- Job: keep condensation out of a four-cell battery box that is opened about once a year.
- Datum: middle of the cell pattern. Cell axes at (-15.2, 26.3), (-15.2, -8.8), (15.2, -26.3) and (15.2, 8.8) mm.
- Box rim: a flat land from 18.3 to 19.9 mm round each axis. Between the lobes its inner edge draws in, which leaves 1.8 mm of land inside two 5.8 mm bosses at (-32.3, 8.8) and (32.3, -8.8).
- Lid: a flat face from 16.8 to 20.4 mm round the same axes, with a skirt outside it.
- Gap between rim and lid: 1.8 mm at the screws, up to 2.25 mm where the lid bows after years.
- The lid already carries 32 N from the cells, so the seal must press softly.
- It must stay with the lid when the box is opened.
- 10,000 a year.

The gap varies by a quarter, and the lid can bear little more force. That calls for soft closed-cell foam instead of solid rubber. EPDM stands damp and chlorinated air.

A 3 mm sheet is squeezed by 40% in the 1.8 mm gap and still by 25% at 2.25 mm. A 2 mm sheet would lose touch there.

The ring is 3 mm wide, from 17.1 to 20.1 mm round the axes. It covers the land round each lobe, keeps 0.3 mm from the skirt, and draws in between the lobes toward the bosses. Without notches it would overlap each by 0.02 mm, and foam cut or stuck slightly off would get caught between boss and lid. So a round notch of 7 mm diameter about each boss's axis clears the boss by 0.6 mm. It narrows the ring to 2.4 mm and still leaves foam on 1.2 mm of the land there. A steel-rule die cuts this flat outline in one stroke and costs far less than a rubber mould. A self-adhesive back holds the ring in the lid.

The model, in CadQuery:

```python
"""Gasket."""

import math
import cadquery as cq

CELL_PITCH = 35
ROW_STEP = CELL_PITCH * math.cos(math.radians(30))
TOP_FRONT, LOW_FRONT = cq.Vector(-ROW_STEP / 2, 0.75 * CELL_PITCH), cq.Vector(-ROW_STEP / 2, -0.25 * CELL_PITCH)
TOP_REAR, LOW_REAR = -LOW_FRONT, -TOP_FRONT
CELLS = (TOP_FRONT, LOW_FRONT, LOW_REAR, TOP_REAR)
WAIST_REACH = 29
SCREW_OUT = 17.1
SCREWS = [(way * (ROW_STEP / 2 + SCREW_OUT), -way * CELL_PITCH / 4) for way in (-1, 1)]
GASKET_R, GASKET_WIDTH, GASKET_THICK = 20.1, 3, 3
GASKET_NOTCH_D = 7  # round the 5.8 mm screw bosses


def lobes(radius):
    """The outline round the four cells, with waisted sides."""
    up = cq.Vector(0, 0, 1)
    waist = WAIST_REACH - radius
    leave, middle, arrive = [], [], []
    for a, b in zip(CELLS, CELLS[1:] + CELLS[:1]):
        out = (b - a).normalized().cross(up)
        hub = (a + b) * 0.5 + out * math.sqrt(WAIST_REACH**2 - (CELL_PITCH / 2) ** 2)
        leave.append(hub + (a - hub).normalized() * waist)
        middle.append(hub - out * waist)
        arrive.append(hub + (b - hub).normalized() * waist)

    outline = cq.Workplane("XY").moveTo(arrive[-1].x, arrive[-1].y)
    for k, cell in enumerate(CELLS):
        crown = (leave[k] - arrive[k - 1]).normalized().cross(up)
        outline = outline.threePointArc(cell + crown * radius, leave[k]).threePointArc(middle[k], arrive[k])
    return outline.close()


gasket = lobes(GASKET_R).extrude(GASKET_THICK).cut(lobes(GASKET_R - GASKET_WIDTH).extrude(GASKET_THICK))

# Notches keep foam that is cut or stuck slightly off from between boss and lid
notches = cq.Workplane("XY").pushPoints(SCREWS).circle(GASKET_NOTCH_D / 2).extrude(GASKET_THICK)

result = gasket.cut(notches)
```
